A fork is wanted to join an actuator's steel link to a damper crank. Its back face is the datum.

The link has an 8 mm shoulder on that face and a 6 mm tenon, riveted over 8 mm further on. The rivet head is 8.4 mm across and 1.5 mm high.

The crank turns on a 6 mm pin, 22 mm long, with a split-pin hole 18.8 mm from its head. The pin's centre is 31.5 mm from the datum. Cranks are 6 to 10 mm thick and usually 19 mm wide, and lean 45° either way. A few are 30 mm wide; for these the pin may move outward by 10 mm.

Push 839 N in a jam, pull 450 N. Plant-room air, −29 to 82 °C. With 4,000 a year, machining should be limited to drilling.

Only drilling is allowed after forming, so the fork is die-cast in aluminium, with the slot cast in. It draws off along its length: 0.75° of draft on the square, 1.5° on the hub and in the slot.

The slot narrows from 13 mm at the mouth to 10.9 mm at its floor, so a 10 mm crank still enters. The floor lies 8 mm from the back, as the tenon asks, and 23.5 mm behind the pin. A 19 mm crank leaning 45° reaches 9 + 9.5 / cos 45° = 22.4 mm at the fork's side, so it clears. A second pair of holes 10 mm further out gives a 30 mm crank its room.

Outside, a 16 mm round hub leads into an 18 mm square, 48 mm long in all. Each ear is 2.2 mm thick at the outer hole, the thinner of the two places; in a jam it bears 839 / (2 × 2.2 × 6) = 32 MPa. The pin and rivet holes are drilled in a jig, and tumbling removes the burrs.

The part in FreeCAD (millimetres):

```python
"""Clevis. Die-cast fork with a square back and a round hub; the hub's face lies on z = 0 and the ears point to -z."""

import math
import FreeCAD as App
import Part
from FreeCAD import Vector

CLEVIS_L, CLEVIS_W, CLEVIS_GAP, CLEVIS_CORNER_R = 48, 18, 13, 1
CLEVIS_HUB_D, CLEVIS_HUB_L = 16, 6
CLEVIS_DRAFT, CLEVIS_CORE_DRAFT = 0.75, 1.5  # degrees: the square's outside; the hub, the slot and the cored hole
CLEVIS_HOLE_D, CLEVIS_HOLES = 6.3, (31.5, 41.5)  # from the back; the pin is in the first, and a wide crank takes the second
CLEVIS_BASE_T, CLEVIS_BASE_HOLE, CLEVIS_CORE_D = 8, 6.1, 5.5  # the rivet head lies on the slot's floor
CLEVIS_SLOT_L = CLEVIS_L - CLEVIS_BASE_T  # room for a 3/4 in crank to turn 90 degrees on the pin


def rounded_square(half, r, z):
    """A closed wire round the z axis, half the side from it, with corners of radius r."""
    flat = half - r
    middle = flat + r * math.sqrt(0.5)
    edges = []
    for i in range(4):
        turn = App.Rotation(Vector(0, 0, 1), 90 * i)
        a, b, c, d = [
            turn.multVec(Vector(x, y, z))
            for x, y in ((half, -flat), (half, flat), (middle, middle), (flat, half))
        ]
        edges += [Part.LineSegment(a, b).toShape(), Part.Arc(b, c, d).toShape()]
    return Part.Wire(edges)


def post(d, root_z, tip_z, draft, edge=0.0):
    """A drafted boss or core pin on the z axis, d across at its root."""
    tip_r = d / 2 - abs(tip_z - root_z) * draft
    boss = Part.makeCone(d / 2, tip_r, tip_z - root_z, Vector(0, 0, root_z))
    if edge:
        rim = [e for e in boss.Edges if e.BoundBox.ZMin > tip_z - 0.01]
        boss = boss.makeFillet(edge, rim)
    return boss


def clevis_half_width(from_back):
    return CLEVIS_W / 2 - (from_back - CLEVIS_HUB_L) * math.tan(math.radians(CLEVIS_DRAFT))


drilled = True

draft, slot_z = math.tan(math.radians(CLEVIS_CORE_DRAFT)), CLEVIS_SLOT_L - CLEVIS_L
mouth, floor = CLEVIS_GAP / 2, CLEVIS_GAP / 2 - CLEVIS_SLOT_L * draft
corners = [(-mouth, -CLEVIS_L), (-floor, slot_z), (floor, slot_z), (mouth, -CLEVIS_L), (-mouth, -CLEVIS_L)]
outline = Part.makePolygon([Vector(x, -CLEVIS_W, z) for x, z in corners])
slot = Part.Face(outline).extrude(Vector(0, 2 * CLEVIS_W, 0))
floor_corners = [
    e for e in slot.Edges
    if e.BoundBox.ZMin > slot_z - 0.01 and e.BoundBox.YLength > CLEVIS_W
]
slot = slot.makeFillet(CLEVIS_CORNER_R, floor_corners)
hub = post(CLEVIS_HUB_D, -CLEVIS_HUB_L, 0, draft, edge=1.5)
cored_hole = post(CLEVIS_CORE_D, -CLEVIS_BASE_T, 0, draft)

sections = [
    rounded_square(clevis_half_width(from_back), CLEVIS_CORNER_R, -from_back)
    for from_back in (CLEVIS_HUB_L, CLEVIS_L)
]
clevis = Part.makeLoft(sections, True, True)
clevis = clevis.fuse(hub).removeSplitter()
clevis = clevis.cut(slot).cut(cored_hole)
if drilled:
    for at in CLEVIS_HOLES:
        clevis = clevis.cut(
            Part.makeCylinder(CLEVIS_HOLE_D / 2, 2 * CLEVIS_W, Vector(-CLEVIS_W, 0, -at), Vector(1, 0, 0))
        )
    clevis = clevis.cut(Part.makeCylinder(CLEVIS_BASE_HOLE / 2, CLEVIS_BASE_T, Vector(0, 0, -CLEVIS_BASE_T)))

result = clevis
Part.show(result)
```
